Two wheel drive units of a cart stand motor to motor on a common base, which holds them square and takes the bending between them.

- Datum: middle of the base, x along travel, y across.
- Each unit stands on two feet, centred at x = ±46.5 mm and reaching from y = ±31 to ±81.
- The feet have M4 threads at x = ±35 and ±58, y = ±37 and ±59. A 4 mm dowel stands 4 mm out of each foot at x = ±46.5, y = ±48.
- The chassis plate underneath is located by two 4 mm dowels at x = 0, y = ±70, which this part must hold.
- Guides hang down beyond y = ±92; stay inside that.
- Each unit bends the base with up to 140 N m about x.
- Dry indoor use. 300 a year.

The part is flat, so it is laser cut from 9.53 mm aluminium 6061-T6, 136 × 161 mm. The holes are then finished in one set-up on the mill, because their positions square the wheels.

The weakest section runs through a row of four screw holes. It is 136 − 4 × 4.8 = 116.8 mm wide, with a modulus of 116.8 × 9.53² / 6 = 1,768 mm³. At 140 N m that gives 79 MPa, well inside what the alloy bears.

The 4.8 mm screw holes leave an M4 screw 0.4 mm all round, so the dowels do the locating. Each unit gets one round hole of 4.02 mm and one slot, 4.04 mm wide and 1 mm longer than that. The slot points at the round hole, so a small error in the feet's spacing cannot jam the joint. Both have lead-ins on top. The two chassis dowels are pressed into 3.98 mm holes.

CAD program (CadQuery, mm):

```python
"""Cross plate."""

import cadquery as cq

LEAD_IN, EDGE = 0.5, 0.3  # depth of the lead-ins: of the slots, and of the round dowel holes
DOWEL_FIT = 0.02  # pressed into one piece, as much loose in the other
DOWEL_SLOT, DOWEL_SLOT_PLAY, DOWEL_SLOT_LEAD = 1, 0.04, 30  # a joint has one round hole or pilot; its other dowels lie in slots that point at it, so much longer and wider, with a lead-in at that angle
BOX_AT = 81
BOX_L = 136
DOWEL_D = 4
GUSSET_X = 46.5
GUSSET_HOLE_PITCH = 23
GUSSET_HOLE_Y = (22, 44)
CENTRE_DOWEL_Y = 70  # the two dowels that locate the chassis plate underneath
CROSS_L, CROSS_W, CROSS_T = BOX_L, 2 * BOX_AT - 1, 9.53
SHEET_R = 3
SHEET_HOLE = 4.8
SIDES = (1, -1)
FOOT_HOLES = [(s * GUSSET_HOLE_PITCH / 2, -y) for s in SIDES for y in GUSSET_HOLE_Y]
CROSS_HOLES = [(s * GUSSET_X + x, t * (BOX_AT + y)) for s in SIDES for t in SIDES for x, y in FOOT_HOLES]
FOOT_DOWEL = (0, -sum(GUSSET_HOLE_Y) / 2)
CROSS_DOWELS, CROSS_SLOTS = ([(s * t * GUSSET_X, t * (BOX_AT + FOOT_DOWEL[1])) for t in SIDES] for s in SIDES)  # a round hole and a slot for each module
AXLE_DOWELS = [(0, s * CENTRE_DOWEL_Y) for s in SIDES]


def dowel_slots(z, depth, taper=0):
    """What the slots for the dowels take, from that height upwards."""
    width = DOWEL_D + DOWEL_SLOT_PLAY
    return (
        cq.Workplane("XY", origin=(0, 0, z))
        .pushPoints(CROSS_SLOTS)
        .slot2D(DOWEL_SLOT + width, width)
        .extrude(depth, taper=taper)
    )


plate = (
    cq.Workplane("XY")
    .box(CROSS_L, CROSS_W, CROSS_T, centered=(True, True, False))
    .edges("|Z")
    .fillet(SHEET_R)
    .faces(">Z")
    .workplane(origin=(0, 0, 0))
    .pushPoints(CROSS_HOLES)
    .hole(SHEET_HOLE)
    .faces(">Z")
    .workplane(origin=(0, 0, 0))
    .pushPoints(AXLE_DOWELS)
    .hole(DOWEL_D - DOWEL_FIT)
    .faces(">Z")
    .workplane(origin=(0, 0, 0))
    .pushPoints(CROSS_DOWELS)
    .cskHole(DOWEL_D + DOWEL_FIT, DOWEL_D + DOWEL_FIT + 2 * EDGE, 90)
    .cut(dowel_slots(0, CROSS_T))
    .cut(dowel_slots(CROSS_T - LEAD_IN, LEAD_IN, taper=-DOWEL_SLOT_LEAD))
)

result = plate
```
